Needed: 400 tyres a year for a light robot that runs indoors on smooth white boards.

- The tyre sits on an aluminium hub, on a seat 22 mm across and 19 mm wide, between flanges 27 mm across.
- The wheel's axis stands 15 to 16 mm above the floor.
- The motor can put 51 mN m on the hub at stall. The tyre must not turn on its seat.
- A screw under the tyre locks the hub to its shaft, so the tyre must come off and go back on by hand, over either flange, without glue.
- Each tyre carries about 1 N, and up to 15 N when someone leans on the robot.

Grip on the floor, grip on the hub and removal by hand all call for a soft, stretchy ring. I choose silicone of 30 Shore A, pressed in a two-part mould.

The bore is moulded at 20.5 mm, 1.5 mm under the seat. I estimate that this 7% stretch holds 170 mN m, three times the stall torque; a slip test should confirm it. To pass a flange the bore stretches to 27 mm, or 32%, which silicone takes easily. A 1 mm chamfer at both ends of the bore helps it ride over.

Its outside is moulded at 30 mm. Stretched on the hub, the same section of rubber reaches √(15² − 10.25² + 11²) = 15.5 mm radius, inside the axle's range. At 19 mm wide it fills the seat and can't wander. The tread's edges are rounded to 1 mm.

The model, in build123d:

```python
"""Tyre."""

from build123d import *

TYRE_D, TYRE_W, TYRE_EDGE = 30, 19, 1
TYRE_STRETCH = 1.5  # 30 Shore A, moulded this much under the hub's seat: it holds 170 mN m, three times the stall torque
TYRE_LEAD_IN = TYRE_EDGE  # at both ends of the bore, to ride over a flange
SEAT_D = 22

# As moulded; stretched on its hub it grows by about 1 mm across
bore = (SEAT_D - TYRE_STRETCH) / 2
with BuildPart() as tyre:
    with BuildSketch(Plane.XZ) as section:
        Polygon((bore, 0), (TYRE_D / 2, 0), (TYRE_D / 2, TYRE_W), (bore, TYRE_W), align=None)
        fillet(section.vertices().group_by(Axis.X)[-1], TYRE_EDGE)
        chamfer(section.vertices().group_by(Axis.X)[0], TYRE_LEAD_IN)
    revolve(axis=Axis.Z)

result = tyre.part
```
